- Last safeguard of a robot that hangs on a rail: if a guide roller breaks, this part must keep the robot from tipping away from the rack. In normal running it touches nothing.
- It is screwed to the flat back of a truck plate; distances count from that face and from the lower edge of the rail's fin, in mm.
- The fin hangs down from the rail, 12 thick, from 55.5 to 67.5 behind the face.
- A conductor line starts 95 behind the face, 26 above the fin's lower edge.
- A roller bracket beside it leaves 40 of width.
- Load: 700 N away from the rack, from the overhang and a hard push of the arms, on one plate alone.
- Warehouse air, -10 to 40 °C. Four a robot, 1,200 a year.

The part is a hook, so it is cut as one: a flat profile in 12.7 mm S235, standing on edge. The load stays in the plane of the plate, and there is no bend to open up. It is laser-cut, tapped in its edge and zinc plated.

The arm passes 6.5 mm under the fin. Behind the fin a lip rises 26 mm from the arm and so overlaps the fin by 19.5 mm. The 5 mm gap between them keeps the steel off the rail in normal running, yet stops the robot early. The lip's back is at 88.5 mm, short of the conductor line.

With the load at the very tip, the lip's root sees 700 x 26 / (12.7 x 16² / 6) = 34 MPa.

The arm deepens to 57 mm at the truck, where two M6 screws, 30 mm apart, enter the edge. The thickness leaves 3.3 mm of steel to each side of their threads.

CAD program (build123d, mm):

```python
"""Catch plate. Stands on edge on the truck plate (x = 0) and hooks behind the rail's fin, should a roller fail.
y points up from the top of the arm, which lies 6.5 below the fin's lower edge."""

from build123d import *

T10 = 9.53
T13 = 12.7
PITCH = {3: 0.5, 4: 0.7, 5: 0.8, 6: 1.0, 8: 1.25, 10: 1.5}  # ISO coarse threads
RAIL_FRONT = -70
RAIL_FIN = 12
COLUMN_Y = -195
COLUMN_D = 120
COLUMN_REAR = COLUMN_Y + COLUMN_D / 2
PLATE_BACK = COLUMN_REAR + T10
FIN_FRONT = RAIL_FRONT - PLATE_BACK  # depths count from the truck plate's back toward the rack
CATCH_GAP = 5
CATCH_LIP = (16, 26)
CATCH_ARM = 24
CATCH_ROOT = 57
CATCH_SCREW_WS = (-14, -44)
PX = (1, 0, 0)
PY = (0, 1, 0)
PZ = (0, 0, 1)
CUT = Mode.SUBTRACT
ON_BASE = (Align.CENTER, Align.CENTER, Align.MIN)


def place(at=(0, 0, 0), axis=PZ, x=None):
    """The place of a piece whose own z points along axis."""
    return Location(Plane(at, x_dir=x or (PY if abs(axis[0]) > 0.9 else PX), z_dir=axis))


def outline(points):
    """A polygon through (x, y) or (x, y, corner radius)."""
    with BuildSketch() as sketch:
        Polygon(*[p[:2] for p in points], align=None)
        for radius in {p[2] for p in points if len(p) > 2 and p[2]}:
            corners = [Vector(p[:2]) for p in points if len(p) > 2 and p[2] == radius]
            fillet([v for v in sketch.vertices() if any((Vector(v) - c).length < 1e-4 for c in corners)], radius)
    return sketch.sketch


def along_z(sketch, z0, z1, mode=Mode.ADD):
    extrude(Plane.XY.offset(z0) * sketch, z1 - z0, dir=PZ, mode=mode)


def about(size, middle=0):
    return middle - size / 2, middle + size / 2


def rods(points, way, d, length, mode=Mode.ADD):
    with Locations(*[place(p, way) for p in points]):
        Cylinder(d / 2, length, align=ON_BASE, mode=mode)


def holes(points, way, d, depth):
    """Holes from each point along way. A tapped one has its thread's major diameter."""
    if points:
        rods(points, way, d, depth, CUT)


def blind_holes(points, way, d, depth):
    """Drilled holes that end in the drill's 118 degree point."""
    holes(points, way, d, depth)
    with Locations(*[place(Vector(p) + Vector(way) * depth, way) for p in points]):
        Cone(d / 2, 0, 0.3 * d, align=ON_BASE, mode=CUT)


def blind_taps(points, way, m, depth):
    """Threads of a depth, in holes drilled three pitches deeper."""
    blind_holes(points, way, round(m - PITCH[m], 1), depth + 3 * PITCH[m])
    holes(points, way, m, depth)


lip, (thick, high) = FIN_FRONT + RAIL_FIN + CATCH_GAP, CATCH_LIP
with BuildPart() as catch:
    along_z(outline([(0, 0), (0, -CATCH_ROOT), (25, -CATCH_ROOT, 8), (lip + thick, -CATCH_ARM, 8), (lip + thick, high, 4), (lip, high, 4), (lip, 0, 4)]), *about(T13))
    blind_taps([(0, w, 0) for w in CATCH_SCREW_WS], PX, 6, 14)

result = catch.part
```
